- Removable inlet through which the sealed tank of an outdoor transformer is filled with 173 litres of oil under vacuum. A screw cap then closes it.
- Heights are from the top of the tank cover, on the vertical filling axis.
- Below: a welded steel boss, 36 mm across and 10 mm high, tapped M20 × 1.5 right through. The cover's hole under it is only 18 mm.
- Above: a cap with an M20 × 1.5 thread. Its mouth stands at 27 mm and its inside ends at 45 mm.
- Both joints seal on flat nitrile rings, 17.1 mm inside, 27 mm outside and 2.5 mm thick, squeezed to 2 mm. The rings must stay on the neck when a joint is opened.
- Tightened by spanner. An oil gauge's socket, 64 mm across and 16 mm high, stands 69 mm away. The gauge's tube, 42 mm across, rises out of it to 286 mm.
- Oil up to 102 °C, -0.20 to 0.17 bar; rain.
- 1,000 a year.

The neck joins two M20 × 1.5 threads and needs a sealing face for each, so one hexagon between them serves both rings and the spanner. I turn it from 30 mm hexagon brass bar: the flats come with the bar, and bare brass threads need no paint against rust.

- **Hexagon from 12 to 25 mm.** Its faces leave each ring the 2 mm it is squeezed to. About 9 mm of it stands above the 16 mm gauge socket, so a spanner can swing over that as far as the gauge's tube. There it is set back on the next flats.
- **Grooves 2 mm wide, 17.6 mm across.** They end the threads short of the faces. The 17.1 mm rings grip in them and stay on.
- **Lower end at 1 mm.** The 20 mm thread cannot enter the cover's 18 mm hole, so it stops above the plate.
- **Upper end at 40 mm.** The cap has 5 mm left inside and closes on its ring, not on the neck.
- **Bore of 12 mm.** It leaves 2.8 mm of wall at the grooves.

The part in OpenSCAD (millimetres):

```openscad
// Filler neck.

$fn = 96;

SMALL_THREAD = 20;
THREAD_CHAMFER = 1;
RELIEF_W = 2;  // groove between each thread and the hexagon
RELIEF_DEPTH = 1.2;
MOUTH = 0.5;  // chamfer at the bore's mouths
SEAL_GAP = 2;  // a sealing ring's thickness, squeezed
FILLER_BOSS_H = 10;
FILLER_FOOT = 1;
FILLER_HEX_TOP = 25;
FILLER_TOP = 40;
FILLER_FLATS = 30;
FILLER_BORE = 12;

hex_z = FILLER_BOSS_H + SEAL_GAP;
eps = 0.01;

// A cylinder on the z axis, chamfered at both ends.
module disc(d, z0, z1, c) {
    rotate_extrude()
        polygon([
            [0, z0], [d / 2 - c, z0], [d / 2, z0 + c],
            [d / 2, z1 - c], [d / 2 - c, z1], [0, z1]
        ]);
}

// A ring that cuts a groove, from z upward.
module groove(root_d, z, width) {
    rotate_extrude()
        translate([root_d / 2, z])
            square([root_d, width]);
}

module relief(thread_d, z) {
    groove(thread_d - 2 * RELIEF_DEPTH, z, RELIEF_W);
}

// A hexagon whose corners are chamfered at each end.
module hexagon(flats, z0, z1) {
    corner = flats / sqrt(3) + 0.01;
    drop = 0.062 * flats;
    intersection() {
        translate([0, 0, z0 - 1])
            cylinder(r = flats / sqrt(3), h = z1 - z0 + 2, $fn = 6);
        rotate_extrude()
            polygon([
                [0, z0], [flats / 2 - 0.05, z0], [corner, z0 + drop],
                [corner, z1 - drop], [flats / 2 - 0.05, z1], [0, z1]
            ]);
    }
}

// A through bore with chamfered mouths.
module bore(d, z0, z1) {
    translate([0, 0, z0 - 1])
        cylinder(d = d, h = z1 - z0 + 2);
    translate([0, 0, z0 - eps])
        cylinder(r1 = d / 2 + MOUTH + eps, r2 = d / 2, h = MOUTH + eps);
    translate([0, 0, z1 - MOUTH])
        cylinder(r1 = d / 2, r2 = d / 2 + MOUTH + eps, h = MOUTH + eps);
}

difference() {
    union() {
        difference() {
            disc(SMALL_THREAD, FILLER_FOOT, FILLER_TOP, THREAD_CHAMFER);
            relief(SMALL_THREAD, hex_z - RELIEF_W);
            relief(SMALL_THREAD, FILLER_HEX_TOP);
        }
        hexagon(FILLER_FLATS, hex_z, FILLER_HEX_TOP);
    }
    bore(FILLER_BORE, FILLER_FOOT, FILLER_TOP);
}
```
